At a robot arm's elbow, one part passes the turret's level on to the gripper. It turns on the elbow pin, which is the datum, with x to the rear and z up. A rear link, always parallel to the upper arm, is pinned at (36, 15) mm, and a top link, parallel to the forearm, at (−8.5, 20.3); both offsets repeat the links' other anchorages, or the gripper would tilt. All pins are M3 and must turn freely. The upper arm swings from 35° to 161° above the rearward horizontal, the forearm's line from −40° to 80°. Both links lie against the same face, and the other face is open. Link forces stay below 2 N. Its weight rides on the shoulder servo, so it should be light. The yearly need is 3,000.

The three pins fix the corners, and what remains is how to join them with little wood. With under 2 N at each link, 3 mm plywood is ample, and the laser follows any outline at no extra cost.

Each pin gets a round lobe of 3.8 mm radius, which leaves 2.2 mm round the 3.2 mm hole. Between lobes the edges are hollow arcs, of 38 mm radius below, 105 above and 24 in front. They run tangent into the lobes, so the outline has no notch to start a crack. The lower arc dips 1 mm inside the line between its two pins; the other two stay about 1.5 mm outside theirs.

The rear arm points 22.6° above the horizontal and the top arm 112.7°. Neither link lines up with its arm anywhere in its swing, so both keep a lever at every position.

CAD program (OpenSCAD, mm):

```openscad
// Triangle. Three round lobes, joined by hollow arcs that run into them.
//
// Drawn flat, with the elbow pin at the origin: x points to the rear, y is the arm's upward z, and z runs through the sheet.

$fn = 96;
eps = 0.01;
arc_steps = 48;

T = 3;  // plywood
M3_HOLE = 3.2;
// from the elbow
TRIANGLE_REAR = [36, 15];
TRIANGLE_TOP = [-8.5, 20.3];
TRIANGLE_LOBE_R = 3.8;
TRIANGLE_HOLLOWS = [38, 105, 24];  // lower, upper and front edge

function polar(radius, angle, start = [0, 0]) = start + radius * [cos(angle), sin(angle)];

function bearing(a, b) = atan2(b[1] - a[1], b[0] - a[0]);

// The angle of a triangle between its sides a and b.
function included_angle(a, b, c) = acos((a * a + b * b - c * c) / (2 * a * b));

// The counterclockwise turn from one bearing to another.
function turn(from, to) = (to - from + 360) % 360;

// Points along an arc, without its end, where the next arc starts.
function arc(centre, radius, start, sweep) =
    [for (i = [0 : arc_steps - 1]) polar(radius, start + sweep * i / arc_steps, centre)];

// The centre of the hollow between the lobes at a and b.
function hollow_centre(a, b, radius) =
    let (reach = radius + TRIANGLE_LOBE_R)
    polar(reach, bearing(a, b) - included_angle(reach, norm(b - a), reach), a);

module holes(points, d = M3_HOLE) {
    for (p = points)
        translate([p[0], p[1], -eps])
            cylinder(d = d, h = T + 2 * eps);
}

pivots = [[0, 0], TRIANGLE_REAR, TRIANGLE_TOP];
centres = [for (i = [0 : 2]) hollow_centre(pivots[i], pivots[(i + 1) % 3], TRIANGLE_HOLLOWS[i])];

outline = [
    for (i = [0 : 2])
        let (
            a = pivots[i],
            b = pivots[(i + 1) % 3],
            centre = centres[i],
            following = centres[(i + 1) % 3],
            hollow_start = bearing(centre, a),
            lobe_start = bearing(b, centre)
        )
        each concat(
            arc(centre, TRIANGLE_HOLLOWS[i], hollow_start, -turn(bearing(centre, b), hollow_start)),
            arc(b, TRIANGLE_LOBE_R, lobe_start, turn(lobe_start, bearing(b, following)))
        )
];

module triangle() {
    difference() {
        linear_extrude(height = T)
            polygon(outline);
        holes(pivots);
    }
}

triangle();
```
